- Holds a mower's sprung lid shut and frees it when the stop button is pressed. Shutting the lid must not move the button.
- Datum: the latch's own pivot, a 3 mm pin between two eyes 12.8 mm apart.
- Lid: a window 14 mm wide and 5 mm high in its rear wall. The bar under it has its top edge 13 mm above the pivot, and its rear face in the pivot's upright plane. The wall is 2.5 mm thick. The lid pulls up with at most 5 N and comes down from above.
- Button: a rib 16 mm behind the pivot, its tip 12 mm up, moves down by 3.4 mm.
- Spring: 5.5 mm inside, 13 mm behind the pivot, pushing up with 2 N at 9 mm height.
- Rain and dust, no grease. 10,000 a year.

One push downward has to become a pull backward, so the latch is a bell crank: a hook above the pivot and a tail behind it. Acetal slides on the lid and the pin without grease.

The hook reaches 1.7 mm over the bar. The button turns the latch by up to 14 degrees. That carries the hook's tip back by 13.1 × sin 14° = 3.2 mm, so it clears the bar by about 1.5 mm. The hook's upper face slopes at 45 degrees, and the closing lid pushes it aside. The tail then moves down, away from the button's rib.

The lid pulls at most 1.7 mm ahead of the pivot: 5 × 1.7 = 8.5 N·mm, against 2 × 13 = 26 N·mm from the spring.

The tail is 3 mm thick, with a 5 mm spigot inside the spring. The latch is 12 mm wide and parted at its middle plane. The mould opens along the pin, so the hole needs no slide.

The model, in FreeCAD:

```python
"""Lid latch, drawn at its place in the mower: x runs to the left, y from the nose rearward, z up from the lawn.
The brief's datum, the pivot, runs along x at y = 538, z = 303."""

import math
import FreeCAD as App
import Part
from FreeCAD import Vector

SIDES = (1, -1)
STOP_PUSHER_Y = 554
LATCH_PIVOT = (538, 303)
LATCH_W = 12
LATCH_TAIL_Z = (312, 315)
KEEPER_Z = (311, 316)
LATCH_TIP_Y = 536.3
LATCH_SPRING = (0, 551)


def rounded(corners, x):
    """A wire at that x from corners (y, z) or (y, z, radius); corners with a radius are square."""
    points = [Vector(x, c[0], c[1]) for c in corners]
    bends = []
    for i, here in enumerate(points):
        if len(corners[i]) > 2:
            radius = corners[i][2]
            a = (points[i - 1] - here).normalize()
            b = (points[(i + 1) % len(points)] - here).normalize()
            middle = here + (a + b) * (radius * (1 - math.sqrt(0.5)))
            bends.append([here + a * radius, middle, here + b * radius])
        else:
            bends.append([here])
    edges = []
    for i, bend in enumerate(bends):
        edges.append(Part.LineSegment(bends[i - 1][-1], bend[0]).toShape())
        if len(bend) == 3:
            edges.append(Part.Arc(*bend).toShape())
    return Part.Wire(edges)


def shifted(before, here, after, by):
    """The corner of a line that runs that far to the left of the one through these three."""
    a, b = (Vector(0, 0, 1).cross(Vector(q[0] - p[0], q[1] - p[1], 0)).normalize()
            for p, q in ((before, here), (here, after)))
    place = Vector(here[0], here[1], 0) + (a + b) * (by / (1 + a.dot(b)))
    if len(here) > 2:
        return place.x, place.y, max(here[2] - math.copysign(1, a.cross(b).z) * by, 0.5)
    return place.x, place.y


def inset(corners, by):
    """The corners of an outline that lies that far inside an anticlockwise one."""
    return [shifted(*three, by) for three in zip([corners[-1], *corners], corners, [*corners[1:], corners[0]])]


def make_lid_latch():
    """A bell crank: a hook with a lead-in stands in the lid's window, and a sprung tail lies under the stop button."""
    (y, z), (low, high), hook, tip = LATCH_PIVOT, LATCH_TAIL_Z, KEEPER_Z[1] + 0.1, LATCH_TIP_Y
    back, end = y + 5.5, STOP_PUSHER_Y + 3
    side = [(y - 3.5, z - 3.5, 3.3), (back, z - 3.5, 4), (back, low, 1), (end, low), (end, high), (back, high, 1), (back, hook + 4, 1), (tip + 3.4, hook + 4),
            (tip, hook + 0.6), (tip, hook), (y + 2.3, hook), (y + 2.3, z + 3.5, 1), (y - 3.5, z + 3.5, 3.3)]
    half = LATCH_W / 2
    taper = half * math.tan(math.radians(0.5))
    outer = inset(side, taper)
    latch = Part.makeLoft([rounded(outer, -half), rounded(side, 0), rounded(outer, half)], True, True)
    latch = latch.fuse(Part.makeCylinder(5 / 2, 3, Vector(*LATCH_SPRING, low - 2)))
    for s in SIDES:
        latch = latch.cut(Part.makeCone(3.2 / 2, 3.2 / 2 + taper, half, Vector(0, y, z), Vector(s, 0, 0)))
    return latch


result = make_lid_latch()
Part.show(result)
```
